Closes one end of a 25 mm air barrel and carries its connections. Datum: bore axis and the barrel's end face.

- 8 bar, so 393 N outward.
- Barrel: M4 screws 11 mm out, 12.5 mm up and 18.5 mm down; a 5 mm passage to the far chamber, 18 mm down.
- The piston comes to rest 6 mm inside the barrel.
- Frame: M5 threads on a 37 mm square, centred 4 mm down.
- 1/8 NPT connections on both sides for each chamber, and in the end face for this one.
- Cushion tube on the axis: 9.03 mm seat, 7 mm long.
- Cushion screw from the front: M5 x 0.5, head 7.8 mm; it must not come out.
- Two strips, up to 10.6 mm wide, leave above the bore, clamped by a wedge 13.8 mm wide at the barrel, widening 1 degree a side outward.
- On each flank the wedge has a dovetail ridge, 17.9 mm up, 3 mm high at its root and 1.3 mm out, which ends 2.5 mm short of the barrel; and a barb, 13.6 mm up and 1.6 mm high, which snaps 0.5 mm into the cap with its square back 2.5 mm from the barrel.
- Room outside the barrel: 52 mm square, 26 mm long.
- 10,000 a year, and 10,000 for the opposite end, where passage and chamber are joined.

With 20,000 caps in two hands, one die-cast A380 body serves both. Ports and needle places are cored on both sides, and machining opens only the needle bore this hand needs.

A 24.75 mm spigot centres the cap in the bore, carries an O-ring and gives the piston its stop. The side ports sit one above the other, 16 mm apart. The upper pair reaches the cushion tube through a 4 mm cross drilling. The lower pair meets the barrel passage through an upright 3.5 mm drilling, whose foot is widened to take a sealing ball.

The strips' channel narrows toward the barrel, so the wedge enters freely and fits closely only at the end. A 2 mm hole from the end face takes a pin whose tip stands in the cushion screw's way out.

Cores keep the walls even, but beside each lower screw recess only about 1.25 mm remains next to the port. Every cap therefore needs a leak test. Each upper screw recess breaks into the strips' channel, by 0.3 mm at the end face; the channel holds no pressure, so no air is lost there.

The part in CadQuery (millimetres):

```python
"""Left cap. x = 0 is the barrel's end face, and the spigot points to +x; z runs up from the cap's underside,
with the bore axis at z = 28; the front is at -y."""

import cadquery as cq
from math import atan, cos, degrees, radians, sin, sqrt, tan

BORE = 25
MID_Z = 24  # middle of the caps and of the barrel's outline
AXIS_Z = 28  # piston axis
CAP_L, CAP_W = 23, 48
CAP_BOW, CAP_CORNER_R, CAP_EDGE_R = 0.7, 4, 0.7
CAP_DRAFT, CORE_DRAFT, PORT_DRAFT, CORE_R = 1.2, 2, 1, 0.6
MOUNT_PITCH, MOUNT_D, MOUNT_DRILL, MOUNT_DEPTH = 37, 5, 4.2, 13
CAP_SCREW_Y, CAP_SCREW_ZS = 11, (9.5, 40.5)
SCREW_CLEAR = 4.5
HEAD_BORE_D = 7.8
CAP_HEAD_DEPTH = 4.8
NPT_D = 10.24
NPT_DRILL = 8.7
NPT_MOUTH_D = 11.3
NPT_DRAFT = degrees(atan(1 / 32))  # the thread's taper, 1:16 on the diameter
PORT_X, PORT_ZS = -CAP_L + 8.5, (16, 32)
PORT_THREAD, PORT_DEPTH = 8.35, 9.8  # a wrench-tight fitting enters 6.9, and the tap's lead runs on past it
PAD_D, PAD_Y, PAD_BAND, PAD_DRAFT = 14, 24.2, 11.6, 10  # raised flat round the side ports; its band runs past the needle to the barrel
MEDAL_D, MEDAL_X, MEDAL_ZS, MEDAL_Y, ARROW_DEPTH = 5.8, -3.6, (14, 34), 24.1, 0.3  # cast arrows: the way each port drives
BLANK_D, BLANK_DEPTH = 9, 0.3  # place of the unused second end port
GALLERY_D, GALLERY_X = 4, PORT_X + 1.4  # cross ways between front and back ports
GALLERY_CORES = ((6.6, PORT_ZS[0] + 0.75, 0), (7.2, PORT_ZS[1] - 0.45, 7.8))  # each cored this large at this z, in to this y
PASSAGE_D, PASSAGE_Z = 5, 10  # lengthwise air way to the other end
PASSAGE_SEAT_D, PASSAGE_SEAT_DEPTH = 9, 1.15
RISER_D = 3.5
BALL_SEAT_D = 3.96
BALL_SEAT_Z = 5.5
SPIGOT_D, SPIGOT_L, SPIGOT_LEAD = 24.75, 6, 0.5
SPIGOT_GROOVE_D, SPIGOT_GROOVE_X, SPIGOT_GROOVE_W = 21.8, 1.7, 2.65
TUBE_SEAT_D, TUBE_SEAT_DEPTH = 9, 8
NEEDLE_X, NEEDLE_MOUTH_D = -5.7, 9.2
NEEDLE_BORE_D, NEEDLE_FLOOR_Y, NEEDLE_LEAD_Y, NEEDLE_LEAD = 8, 13.1, 19.8, 30  # the O-ring passes the pin's hole free, and a cone leads it into the bore
STOP_PIN_D = 2
STOP_PIN_Y = 21
NEEDLE_THREAD_D, NEEDLE_PITCH, NEEDLE_THREAD_Y = 5, 0.5, 6.6
THROTTLE_D, THROTTLE_Y, BYPASS_D, BYPASS_Y = 2.5, 5.5, 2, 6.8
NEEDLE_CORE_D, NEEDLE_CORE_Y, NEEDLE_CORE_TIP_D = 8, 14, 4.2  # cored on both sides, machined on one
CAP_POCKETS = ([(6, 13.4), (17, 13.8), (21.5, 18), (10.5, 18)], [(13.6, 30), (21.5, 30), (15, 36), (11.8, 36)])
CAP_POCKET_DEPTH, CAP_POCKET_R = 6.8, 1.2
KIDNEY_R, KIDNEY_W, KIDNEYS = 7.9, 3.8, ((17, 146, -5), (249, 42, -3.5))  # cored in the spigot: first angle, span and floor
SOLE_POCKET_X, SOLE_POCKET_Y, SOLE_POCKET_L, SOLE_POCKET_W, SOLE_POCKET_Z = -11.5, 5.5, 13, 3.2, 10  # cored in the underside
CHANNEL_HALF, CHANNEL_DRAFT, FLOOR_SQUEEZE = 7, 1, 0.4
CHANNEL_R = 0.6
WING, WING_Z, WING_H, WING_X = 1.5, 45.8, 3, -2.5  # dovetail groove in each wall of the channel, for the wedge's ridge
CATCH_D, CATCH_Y, CATCH_Z, CATCH_DEPTH = 3.175, 6.25, 41.6, 2.6  # recess for the barb in each wall of the channel
SEAT_W = 10
SEAT_EDGE_Z = AXIS_Z + sqrt(BORE ** 2 - SEAT_W ** 2) / 2
SIDES = (-1, 1)
CAP_SCREWS = [(s * CAP_SCREW_Y, z) for s in SIDES for z in CAP_SCREW_ZS]
MOUNT_HOLES = [(s * MOUNT_PITCH / 2, MID_Z + t * MOUNT_PITCH / 2) for s in SIDES for t in SIDES]
X, Y, Z = cq.Vector(1, 0, 0), cq.Vector(0, 1, 0), cq.Vector(0, 0, 1)


def symmetric(half):
    return half + [(-u, v) for u, v in reversed(half)]


def across(x):
    """The plane square to the barrel at x; its coordinates are y and z."""
    return cq.Workplane("YZ", origin=(x, 0, 0))


def rod(start, way, d, length, draft=0):
    """A round from start along way, which narrows by its draft."""
    if draft:
        return cq.Solid.makeCone(d / 2, d / 2 - length * tan(radians(draft)), length, cq.Vector(*start), way)
    return cq.Solid.makeCylinder(d / 2, length, cq.Vector(*start), way)


def drilling(start, way, d, depth):
    """A round from start along way that ends in a 118 degree drill's cone."""
    tip = cq.Solid.makeCone(d / 2, 0, d / 2 / tan(radians(59)), cq.Vector(*start) + way * depth, way)
    return rod(start, way, d, depth).fuse(tip)


def countersink(start, way, d):
    """A 90 degree cone that is d across at start."""
    return cq.Solid.makeCone(d / 2 + 1, 0, d / 2 + 1, cq.Vector(*start) - way, way)


def cap_outline():
    half, corner = CAP_W / 2, CAP_W / 2 - CAP_BOW
    shape = cq.Sketch()
    for u, v in ((1, 0), (0, 1), (-1, 0), (0, -1)):
        shape = shape.arc(
            ((u + v) * corner, MID_Z + (v - u) * corner),
            (u * half, MID_Z + v * half),
            ((u - v) * corner, MID_Z + (v + u) * corner),
        )
    return shape.assemble().vertices().fillet(CAP_CORNER_R)


def channel_half(x):
    """Half the width of the wedge's channel, which opens toward the end face."""
    return CHANNEL_HALF - x * tan(radians(CHANNEL_DRAFT))


def channel_section(x):
    """The channel at x; its arched floor stands a little above the bore and squeezes the sealing strip."""
    half = channel_half(x)
    drop = half - CHANNEL_HALF - FLOOR_SQUEEZE
    floor, middle, top = SEAT_EDGE_Z - 0.2 - drop, AXIS_Z - drop, CAP_W + 2
    edge = sqrt((BORE / 2) ** 2 - (floor - middle) ** 2)
    return (
        across(x)
        .moveTo(edge, floor)
        .lineTo(half - CHANNEL_R, floor)
        .tangentArcPoint((half, floor + CHANNEL_R), relative=False)
        .lineTo(half, top)
        .lineTo(-half, top)
        .lineTo(-half, floor + CHANNEL_R)
        .tangentArcPoint((-half + CHANNEL_R, floor), relative=False)
        .lineTo(-edge, floor)
        .threePointArc((0, middle + BORE / 2), (edge, floor))
        .close()
        .val()
    )


def wing_section(x):
    """The dovetail grooves at x."""
    y, z = channel_half(x), WING_Z
    half = [(y - 0.2, z - WING_H / 2 - 0.2), (y + WING - 0.2, z - 0.2), (y + WING - 0.2, z + 0.2), (y - 0.2, z + WING_H / 2 + 0.2)]
    return across(x).polyline(symmetric(half)).close().val()


def arrow(way):
    return [(way * u, v) for u, v in ((-1.8, -0.6), (0.2, -0.6), (0.2, -1.5), (2, 0), (0.2, 1.5), (0.2, 0.6), (-1.8, 0.6))]


def kidney_core(first, span, floor):
    """A core that keeps the spigot's walls even; it opens into the chamber."""
    last, r = first + span, KIDNEY_W / 2

    def at(radius, angle, along=0):
        a = radians(angle)
        return (radius * cos(a) - along * sin(a), AXIS_Z + radius * sin(a) + along * cos(a))

    return (
        across(SPIGOT_L + 1)
        .moveTo(*at(KIDNEY_R + r, first))
        .threePointArc(at(KIDNEY_R + r, first + span / 2), at(KIDNEY_R + r, last))
        .threePointArc(at(KIDNEY_R, last, r), at(KIDNEY_R - r, last))
        .threePointArc(at(KIDNEY_R - r, first + span / 2), at(KIDNEY_R - r, first))
        .threePointArc(at(KIDNEY_R, first, -r), at(KIDNEY_R + r, first))
        .close()
        .extrude(floor - SPIGOT_L - 1, taper=CORE_DRAFT)
        .faces("<X").edges().fillet(CORE_R)
    )


def cap_body():
    """What stays as cast. One die serves both ends."""
    body = across(0).placeSketch(cap_outline()).extrude(-CAP_L, taper=CAP_DRAFT)
    body = body.faces("<X").edges().fillet(CAP_EDGE_R)
    spread = tan(radians(PAD_DRAFT))
    band = [(PAD_Y - 1, MID_Z - PAD_BAND / 2 - spread), (PAD_Y, MID_Z - PAD_BAND / 2), (PAD_Y, MID_Z + PAD_BAND / 2), (PAD_Y - 1, MID_Z + PAD_BAND / 2 + spread)]
    body = body.union(across(0).polyline(symmetric(band)).close().extrude(PORT_X))
    body = body.cut(cq.Solid.makeLoft([channel_section(-CAP_L - 1), channel_section(1)], True))
    body = body.cut(cq.Solid.makeLoft([wing_section(-CAP_L - 1), wing_section(WING_X)], True))
    for y, z in CAP_SCREWS:
        body = body.cut(rod((-CAP_L, y, z), X, HEAD_BORE_D, CAP_HEAD_DEPTH, CORE_DRAFT))
    body = body.cut(rod((-CAP_L, 0, PASSAGE_Z), X, BLANK_D, BLANK_DEPTH, 20))
    for side in SIDES:
        inward = Y * -side
        for z in PORT_ZS:
            body = body.union(rod((PORT_X, side * PAD_Y, z), inward, PAD_D, 1.2, -PAD_DRAFT))
        for z, way in zip(MEDAL_ZS, SIDES):
            body = body.union(rod((MEDAL_X, side * MEDAL_Y, z), inward, MEDAL_D, 1, -PAD_DRAFT))
            body = body.cut(
                cq.Workplane("XZ", origin=(MEDAL_X, side * MEDAL_Y, z))
                .polyline(arrow(way)).close()
                .extrude(side * ARROW_DEPTH)
            )
        body = body.cut(rod((NEEDLE_X, side * PAD_Y, MID_Z), inward, NEEDLE_CORE_D, PAD_Y - NEEDLE_CORE_Y, CORE_DRAFT))
        body = body.cut(rod((NEEDLE_X, side * NEEDLE_CORE_Y, MID_Z), inward, NEEDLE_CORE_TIP_D, NEEDLE_CORE_Y - THROTTLE_Y - 0.3, CORE_DRAFT))
        for d, z, y in GALLERY_CORES:
            body = body.cut(rod((PORT_X, side * (PAD_Y - PORT_DEPTH + 1), z), inward, d, PAD_Y - PORT_DEPTH + 1 - y, PORT_DRAFT))
    for side in SIDES:
        body = body.cut(
            cq.Workplane("XY", origin=(SOLE_POCKET_X, side * SOLE_POCKET_Y, 0))
            .slot2D(SOLE_POCKET_L, SOLE_POCKET_W)
            .extrude(SOLE_POCKET_Z, taper=CORE_DRAFT)
            .faces(">Z").edges().fillet(CORE_R)
        )
    for corners in CAP_POCKETS:
        pocket = (
            across(0)
            .placeSketch(cq.Sketch().polygon(corners + corners[:1]).vertices().fillet(CAP_POCKET_R))
            .extrude(-CAP_POCKET_DEPTH, taper=3)
            .faces("<X").edges().fillet(CORE_R)
        )
        body = body.cut(pocket).cut(pocket.mirror("XZ"))
    return body


needle_side = -1

root, land, tip = SPIGOT_GROOVE_D / 2, SPIGOT_D / 2, SPIGOT_GROOVE_X + SPIGOT_GROOVE_W
spigot = [(0, 0), (0, land), (SPIGOT_GROOVE_X, land), (SPIGOT_GROOVE_X, root), (tip, root), (tip, land),
          (SPIGOT_L - SPIGOT_LEAD, land), (SPIGOT_L, land - SPIGOT_LEAD), (SPIGOT_L, 0)]
cap = cap_body().union(
    cq.Workplane("XY", origin=(0, 0, AXIS_Z)).polyline(spigot).close().revolve(360, (0, 0, 0), (1, 0, 0))
)
for first, span, floor in KIDNEYS:
    cap = cap.cut(kidney_core(first, span, floor))

# end face: cap screws, foot mounting threads, the end port and the stop pin
for y, z in CAP_SCREWS:
    cap = cap.cut(rod((-CAP_L, y, z), X, SCREW_CLEAR, CAP_L))
for y, z in MOUNT_HOLES:
    cap = cap.cut(rod((-CAP_L, y, z), X, MOUNT_DRILL, CAP_L))
    cap = cap.cut(rod((-CAP_L, y, z), X, MOUNT_D, MOUNT_DEPTH))
    cap = cap.cut(countersink((-CAP_L, y, z), X, MOUNT_D + 0.4))
cap = cap.cut(rod((-CAP_L, 0, AXIS_Z), X, NPT_DRILL, CAP_L + SPIGOT_L))
cap = cap.cut(rod((-CAP_L, 0, AXIS_Z), X, NPT_D, PORT_THREAD, NPT_DRAFT))
cap = cap.cut(countersink((-CAP_L, 0, AXIS_Z), X, NPT_MOUTH_D))
cap = cap.cut(rod((-CAP_L, needle_side * STOP_PIN_Y, MID_Z), X, STOP_PIN_D, CAP_L + NEEDLE_X))

# side ports and their cross drillings
for z in PORT_ZS:
    for side in SIDES:
        mouth = (PORT_X, side * PAD_Y, z)
        cap = cap.cut(rod(mouth, Y * -side, NPT_DRILL, PORT_DEPTH))
        cap = cap.cut(rod(mouth, Y * -side, NPT_D, PORT_THREAD, NPT_DRAFT))
        cap = cap.cut(countersink(mouth, Y * -side, NPT_MOUTH_D))
cap = cap.cut(rod((GALLERY_X, -PAD_Y, PORT_ZS[1]), Y, GALLERY_D, 2 * PAD_Y))

# the way to the barrel's passage
cap = cap.cut(drilling((0, 0, PASSAGE_Z), X * -1, PASSAGE_D, -PORT_X))
cap = cap.cut(rod((0, 0, PASSAGE_Z), X * -1, PASSAGE_SEAT_D, PASSAGE_SEAT_DEPTH))
cap = cap.cut(drilling((GALLERY_X, 0, 0), Z, RISER_D, PORT_ZS[0] + 2))
cap = cap.cut(rod((GALLERY_X, 0, 0), Z, BALL_SEAT_D, BALL_SEAT_Z))

# recesses for the wedge's barbs
for side in SIDES:
    cap = cap.cut(rod((0, side * CATCH_Y, CATCH_Z), X * -1, CATCH_D, CATCH_DEPTH))

# cushion: tube seat, bypass from the chamber, needle bore and throttle seat
cap = cap.cut(rod((SPIGOT_L, 0, AXIS_Z), X * -1, TUBE_SEAT_D, TUBE_SEAT_DEPTH))
cap = cap.cut(countersink((SPIGOT_L, 0, AXIS_Z), X * -1, TUBE_SEAT_D + 0.6))
cap = cap.cut(rod((SPIGOT_L, needle_side * BYPASS_Y, MID_Z), X * -1, BYPASS_D, SPIGOT_L - NEEDLE_X))
mouth = (NEEDLE_X, needle_side * PAD_Y, MID_Z)
for d, y in ((NEEDLE_MOUTH_D, NEEDLE_LEAD_Y), (NEEDLE_BORE_D, NEEDLE_FLOOR_Y), (NEEDLE_THREAD_D, NEEDLE_THREAD_Y), (NEEDLE_THREAD_D - NEEDLE_PITCH, THROTTLE_Y)):
    cap = cap.cut(rod(mouth, Y * -needle_side, d, PAD_Y - y))
cap = cap.cut(rod((NEEDLE_X, needle_side * NEEDLE_LEAD_Y, MID_Z), Y * -needle_side, NEEDLE_MOUTH_D, 2, NEEDLE_LEAD))
cap = cap.cut(drilling(mouth, Y * -needle_side, THROTTLE_D, PAD_Y))

result = cap
```
